Datum for everything here: the pan axis of a vehicle's camera gimbal, with heights from the pedestal's top and x pointing aft.

The part carries the gimbal's pan motor on four rubber mounts. These stand at (±29, ±36) mm, and each grips a 3 mm thick edge round an 8.5 mm hole, underside at 7.9. The motor is 28 across and 15 high, seated at 6.5, with four M2 threads on a 19 mm circle in its underside. Leads rise on the axis from a 10.5 mm gland that ends at 4.

The turning arm above starts at 19.5. A lug hangs from it to 15.5, 20 degrees wide, between radii 15.5 and 17.8. It must be stopped 152 degrees either side of straight aft.

The gimbal weighs 0.23 kg, up to 78 mm above the mounts, and sees 10 g. Rain falls on it. 100 a year.

At 10 g the gimbal pulls fore and aft with 23 N. Over mounts 58 mm apart that puts about 15 N on each.

The part is a cup with four arms. The cup is 43 mm outside and 37 inside, so the lug runs in the ring round the motor. A solid block 36 degrees wide fills that ring on the forward side: 180 less half the block and half the lug leaves 152 degrees each way.

The arms are 11 × 3 mm with 14 mm eyes. At the cup 15 N bends a bare arm with about 22 MPa; a 5 mm rib, 6 high there, keeps the whole arm below 10 and stiffens the camera's footing.

The floor is 2.5 mm, with countersunk holes for the motor's screws and a 12.5 mm opening over the gland. Two 2.5 mm holes drain the cup.

Cup, stop and ribs come out of the powder in one piece of PA12, with no mould to pay for at 100 a year.

The model, in CadQuery:

```python
"""Gimbal base. The origin lies on the pan axis, 87 mm above the pedestal's top, where the gimbal's axes cross; x points aft."""

from math import atan2, cos, degrees, hypot, radians, sin
import cadquery as cq

THIN = 1.9
CLEAR = {2: 2.4, 3: 3.4, 4: 4.5, 5: 5.5, 6: 6.6, 8: 9}
SIDES = (-1, 1)  # left, right
DAMPERS = [(x, y) for x in (-29, 29) for y in (-36, 36)]
DAMPER_H = 6
DAMPER_NECK = 8.5
GIMBAL_H = 87
PAN_RANGE = (-152, 152)
PAN_MOTOR = (28, 15, 9.5)
WALL = 2.5
BASE_D, BASE_Z, BASE_ARM, BASE_THROAT = 43, (-83, -68.5), (11, 3), 12.5
BASE_EYE, BASE_RIB, BASE_BUMP = 14, (5, 6), (9, 11)
BASE_DRAIN, SUNK_HEAD = 2.5, 4.5
PAN_HUB_D = 37
PAN_LUG = ((15.5, 17.8), 20, 4)
LUG_PLAY = 0.6


def polar(r, angle, at=(0, 0)):
    return at[0] + r * cos(radians(angle)), at[1] + r * sin(radians(angle))


def sector(radii, angles, span):
    """A piece of a ring, between two radii, two angles and two heights."""
    (inner, outer), (start, end) = radii, angles
    middle = (start + end) / 2
    return (
        cq.Workplane("XY", origin=(0, 0, span[0]))
        .moveTo(*polar(inner, start))
        .threePointArc(polar(inner, middle), polar(inner, end))
        .lineTo(*polar(outer, end))
        .threePointArc(polar(outer, middle), polar(outer, start))
        .close()
        .extrude(span[1] - span[0])
    )


def about(size, middle=0):
    return middle - size / 2, middle + size / 2


def lug_way(lug, travel, middle):
    """The angles that a stop lug sweeps."""
    return about(travel[1] - travel[0] + lug[1], middle)


DAMPER_TOP = THIN + DAMPER_H - GIMBAL_H

way, deck, reach = lug_way(PAN_LUG, PAN_RANGE, 0), DAMPER_TOP + BASE_ARM[1], hypot(*DAMPERS[0]) - BASE_EYE / 2

base = (
    cq.Workplane("XY", origin=(0, 0, BASE_Z[0]))
    .circle(BASE_D / 2)
    .extrude(BASE_Z[1] - BASE_Z[0])
    .faces(">Z")
    .edges()
    .chamfer(1.5)
)

arms = cq.Workplane("XY", origin=(0, 0, DAMPER_TOP)).pushPoints(DAMPERS).circle(BASE_EYE / 2).extrude(BASE_ARM[1])
for x, y in DAMPERS[:2]:
    arms = arms.union(
        cq.Workplane("XY", origin=(0, 0, DAMPER_TOP))
        .slot2D(2 * hypot(x, y) + BASE_ARM[0], BASE_ARM[0], degrees(atan2(y, x)))
        .extrude(BASE_ARM[1])
    )
arms = arms.pushPoints(DAMPERS).circle(DAMPER_NECK / 2).cutThruAll()
base = base.union(arms)

for x, y in DAMPERS[:2]:
    rib = (
        cq.Workplane("XZ")
        .polyline([(-reach, deck), (reach, deck), *[(end * BASE_D / 2, deck + BASE_RIB[1]) for end in SIDES[::-1]]])
        .close()
        .extrude(BASE_RIB[0] / 2, both=True)
        .rotate((0, 0, 0), (0, 0, 1), degrees(atan2(y, x)))
    )
    base = base.union(rib)

bump = cq.Workplane("XY", origin=(0, -BASE_D / 2, BASE_Z[0])).circle(BASE_BUMP[0] / 2).extrude(BASE_BUMP[1])
hub_room = (
    cq.Workplane("XY", origin=(0, 0, BASE_Z[0] + WALL))
    .circle(PAN_HUB_D / 2)
    .extrude(BASE_Z[1] - BASE_Z[0] - WALL)
)
pan_stop = sector((PAN_LUG[0][0] - LUG_PLAY, PAN_HUB_D / 2 + 1), (way[1], way[0] + 360), BASE_Z)
base = base.union(bump).cut(hub_room).union(pan_stop)

base = (
    base.faces("<Z")
    .workplane(origin=(0, 0, BASE_Z[0]))
    .hole(BASE_THROAT)
    .pushPoints([(0, side * (PAN_HUB_D + PAN_MOTOR[0]) / 4) for side in SIDES])
    .hole(BASE_DRAIN)
    .polarArray(PAN_MOTOR[2], 45, 360, 4)
    .cskHole(CLEAR[2], SUNK_HEAD, 90, depth=WALL)
)

result = base
```
